- Closes the top of a spice mill's hopper, holds the crank shaft's upper bearing, and lets peppercorns in. z = 0 is the shoulder of the body where its rim lands.
- Body below: knurled spigot 36.28 mm across, 6.2 mm high; outside 37 mm.
- Bearing bush on the axis: 7.6 mm neck passing up through the lid, 9.8 mm shoulder against its underside at z = 10.3.
- A shutter turns under the lid about the bush. Its flat middle, 13 mm across, rubs on the lid; beyond that it is dished down. Its 5 mm knob stands up at radius 11.4 and must be stopped after about 145° of travel.
- Corns up to 6 mm fall through; the open shutter still covers the slot inside radius 8.3 and round its knob.
- A crank sweeps at z = 16.7.
- Load: 50 N down on the crank, 40 mm from the axis.
- Outside in antique brass. Yearly need: 100,000.

A thin round cap with a skirt is a drawing job: 0.8 mm DC01 steel, drawn in one stroke, trimmed, pierced and plated. The outer corner radius is 3.2 mm, four thicknesses, so that the sheet draws without tearing.

The skirt's 36.2 mm bore is 0.08 mm under the spigot, so the lid presses on and bears on the shoulder, which keeps it square under the rocking load from the crank.

The top is flat for 13 mm across, where the bush and the shutter bear, then falls away in a shallow dome to the skirt. A 7.7 mm hole takes the bush's neck.

The filling slot is 8 mm wide on radius 11.4, its centre line 130° long. With the shutter open, 7.1 mm of that width is clear, enough for a 6 mm corn. The knob has 1.5 mm of extra travel at each rounded end, which gives the 145° and makes the slot its own pair of stops. It is pierced after drawing, so the draw cannot distort it.

The model, in FreeCAD:

```python
"""Lid."""

from math import asin, cos, pi, radians, sin

import FreeCAD as App
import Part
from FreeCAD import Vector

LID_R, LID_H, LID_T, LID_FLAT_R, LID_DOME_R, LID_CORNER_R = 18.9, 11.1, 0.8, 6.5, 28, 3.2
LID_SLOPE = asin((LID_R - LID_CORNER_R - LID_FLAT_R) / (LID_DOME_R - LID_CORNER_R))
SKIRT_H = LID_H - LID_CORNER_R - (LID_DOME_R - LID_CORNER_R) * (1 - cos(LID_SLOPE))
SLOT_R, SLOT_W, SLOT_START, SLOT_ARC = 11.4, 8, -121, 130
LID_HOLE_D = 7.7


def arc_point(center, radius, angle):
    """The point at an angle (radians) on a circle."""
    return center + Vector(radius * cos(angle), radius * sin(angle), 0)


def lid_form(inset):
    """The solid inside the lid's outer face (inset 0) or inner face (inset LID_T)."""
    corner_r = LID_CORNER_R - inset
    corner = Vector(LID_R - LID_CORNER_R, SKIRT_H, 0)
    corner_end = pi / 2 - LID_SLOPE
    dome = Vector(LID_FLAT_R, LID_H - LID_DOME_R, 0)

    flat_edge = Vector(LID_FLAT_R, LID_H - inset, 0)
    skirt_top = Vector(LID_R - inset, SKIRT_H, 0)
    dome_edge = arc_point(corner, corner_r, corner_end)
    lines = Part.makePolygon([
        flat_edge,
        Vector(0, LID_H - inset, 0),
        Vector(0, 0, 0),
        Vector(LID_R - inset, 0, 0),
        skirt_top,
    ])
    corner_arc = Part.Arc(skirt_top, arc_point(corner, corner_r, corner_end / 2), dome_edge)
    dome_arc = Part.Arc(
        dome_edge,
        arc_point(dome, LID_DOME_R - inset, pi / 2 - LID_SLOPE / 2),
        flat_edge,
    )
    profile = Part.Face(Part.Wire(lines.Edges + [corner_arc.toShape(), dome_arc.toShape()]))
    # Revolved about Y, then stood up along Z
    form = profile.revolve(Vector(0, 0, 0), Vector(0, 1, 0), 360)
    return form.rotated(Vector(0, 0, 0), Vector(1, 0, 0), 90)


def fill_slot():
    start, middle, end = (radians(SLOT_START + SLOT_ARC * t) for t in (0, 0.5, 1))
    inner_r, outer_r = SLOT_R - SLOT_W / 2, SLOT_R + SLOT_W / 2
    center = Vector(0, 0, 0)
    outer_start, outer_end = arc_point(center, outer_r, start), arc_point(center, outer_r, end)
    inner_start, inner_end = arc_point(center, inner_r, start), arc_point(center, inner_r, end)
    # Outermost points of the round ends
    start_tip = arc_point(arc_point(center, SLOT_R, start), SLOT_W / 2, start - pi / 2)
    end_tip = arc_point(arc_point(center, SLOT_R, end), SLOT_W / 2, end + pi / 2)
    arcs = [
        Part.Arc(outer_start, arc_point(center, outer_r, middle), outer_end),
        Part.Arc(outer_end, end_tip, inner_end),
        Part.Arc(inner_end, arc_point(center, inner_r, middle), inner_start),
        Part.Arc(inner_start, start_tip, outer_start),
    ]
    return Part.Face(Part.Wire([arc.toShape() for arc in arcs]))


lid = (
    lid_form(0)
    .cut(lid_form(LID_T))
    .cut(fill_slot().extrude(Vector(0, 0, LID_H)))
    .cut(Part.makeCylinder(LID_HOLE_D / 2, LID_H))
)

result = lid
Part.show(result)
```
